A drone's arm folds sideways by 112 degrees, and this piece joins its outer tube to the joint. Measure from the split, outward along the arm. The tube is 30 mm across and starts at 12 mm; two M3 screws enter it from the sides at 51 mm. The other half has a fork with a 14.2 mm gap and a 5 mm pivot pin, which stands upright at the split, 11 mm beside the arm's axis. A sliding union nut with a 37.9 mm bore passes over the joint, and its 45 degree lip, 34.3 mm inside, must pull this piece inward from about 10 mm out. A clamp ring of 33.05 mm bore and 10 mm length sits at the outer end, 46 to 56 mm out. Supply leads run through the middle. Full thrust bends the joint with 46 N m, outdoors in wet and fertiliser. We need 6,000 a year.

The nut has to pass over everything, so the whole knuckle stays within a 37.4 mm nose. That asks for a round, accurate piece, and I turn it from 6061-T6 bar and anodise it. A 45 degree cone from 37.4 down to 34 mm gives the nut's lip its seat.

The sleeve is bored 30.3 mm, which leaves room for a bond line on 44 mm of tube. Its 34 mm outside gives a section modulus of 1,425 mm³, so 46 N m makes 32 MPa. A 2 mm slit below runs from the mouth to 27 mm, so that the clamp ring can close the 33 mm neck.

The tongue is 14 mm wide, with 0.1 mm of play on each side in the fork. It has a 6 mm radius round the 5 mm pin. Beside it, a passage 28 mm across, flattened toward the knuckle, lets the leads through. Tongue and slit are milled after turning, and the pin's hole is reamed.

The part in CadQuery (millimetres):

```python
"""Outer hinge half."""

import math
import cadquery as cq

TUBE_D = 30
TUBE_GAP = 12  # from the split to each tube's end
FOLD_ANGLE = 112
PIVOT_Y = 11
PIVOT_D = 5
KNUCKLE_R, KNUCKLE_PLAY, TONGUE_W = 6, 0.1, 14
HINGE_NOSE_D, CONE_X, CABLE_WAY_R, CABLE_WAY_CORNER = 37.4, 9, 14, 3.5
SLEEVE_D, SLEEVE_L, SLEEVE_SLIT = 34, 56, (2, 28)  # the slit's width and the centre of its round end
NECK_D = 33
NECK_L = 10
SLEEVE_SCREW_X = SLEEVE_L - NECK_L / 2
CROSS_HOLE = 3.2
SLEEVE_BORE = TUBE_D + 0.3  # room for the bond line
THREAD_D = 40


def block(x0, x1, y0, y1, z0, z1):
    return cq.Workplane("XY", origin=(x0, y0, z0)).box(x1 - x0, y1 - y0, z1 - z0, centered=False)


RELIEF_X = KNUCKLE_R * math.tan(math.radians(FOLD_ANGLE / 2))  # folded, each knuckle's back lies on the edge of the other half's relief
CONE_END_X = CONE_X + (HINGE_NOSE_D - SLEEVE_D) / 2
KNUCKLE_Y = (PIVOT_Y - KNUCKLE_R, PIVOT_Y + KNUCKLE_R)


def hinge_profile():
    """The half's outside as (radius, distance from the split), from the sleeve's mouth, with the 45 degree cone."""
    nose, sleeve, neck = HINGE_NOSE_D / 2, SLEEVE_D / 2, NECK_D / 2
    return [
        (neck - 0.3, SLEEVE_L),
        (neck, SLEEVE_L - 0.3),
        (neck, SLEEVE_L - NECK_L),
        (sleeve, SLEEVE_L - NECK_L),
        (sleeve, CONE_END_X),
        (nose, CONE_X),
        (nose, -KNUCKLE_R),
    ]


(belly, back), r, (slit, slit_x) = KNUCKLE_Y, THREAD_D / 2, SLEEVE_SLIT

bore = [(0, -KNUCKLE_R), (0, TUBE_GAP), (SLEEVE_BORE / 2, TUBE_GAP), (SLEEVE_BORE / 2, SLEEVE_L - 0.5), (SLEEVE_BORE / 2 + 0.5, SLEEVE_L)]
half = (
    cq.Workplane("XY")
    .polyline([(x, -radius) for radius, x in hinge_profile() + bore])
    .close()
    .revolve(360, (0, 0, 0), (1, 0, 0))
)

# the round knuckle and its flat back
knuckle = cq.Workplane("XY").center(0, PIVOT_Y).circle(KNUCKLE_R - 0.01).extrude(r, both=True)
half = half.cut(block(-r, 0, -r, r, -r, r).cut(knuckle))
half = half.cut(block(-r, CONE_END_X, back + 0.01, r, -r, r))

# the cable way, below the knuckle's belly
cable_way = (
    cq.Sketch()
    .circle(CABLE_WAY_R)
    .push([(belly + r / 2, 0)])
    .rect(r, 2 * r, mode="s")
    .reset()
    .vertices()
    .fillet(CABLE_WAY_CORNER)
)
half = half.cut(cq.Workplane("YZ").placeSketch(cable_way).extrude(TUBE_GAP))

# room for the other half's knuckles, to both sides of the tongue
room = block(-r, RELIEF_X, belly - 2 * KNUCKLE_PLAY, r, -r, r).union(
    cq.Workplane("YZ", origin=(-r, 0, 0)).circle(CABLE_WAY_R).extrude(r + RELIEF_X)
)
half = half.cut(room.cut(block(-r, r, -r, r, -TONGUE_W / 2, TONGUE_W / 2)))

# the sleeve's slit
half = half.cut(
    cq.Workplane("XY").center(SLEEVE_L, 0).slot2D(2 * (SLEEVE_L - slit_x) + slit, slit).extrude(-r)
)

# the cross hole and the pivot hole
half = half.cut(cq.Workplane("XZ").center(SLEEVE_SCREW_X, 0).circle(CROSS_HOLE / 2).extrude(r, both=True))
half = half.cut(cq.Workplane("XY").center(0, PIVOT_Y).circle(PIVOT_D / 2).extrude(r, both=True))

result = half
```
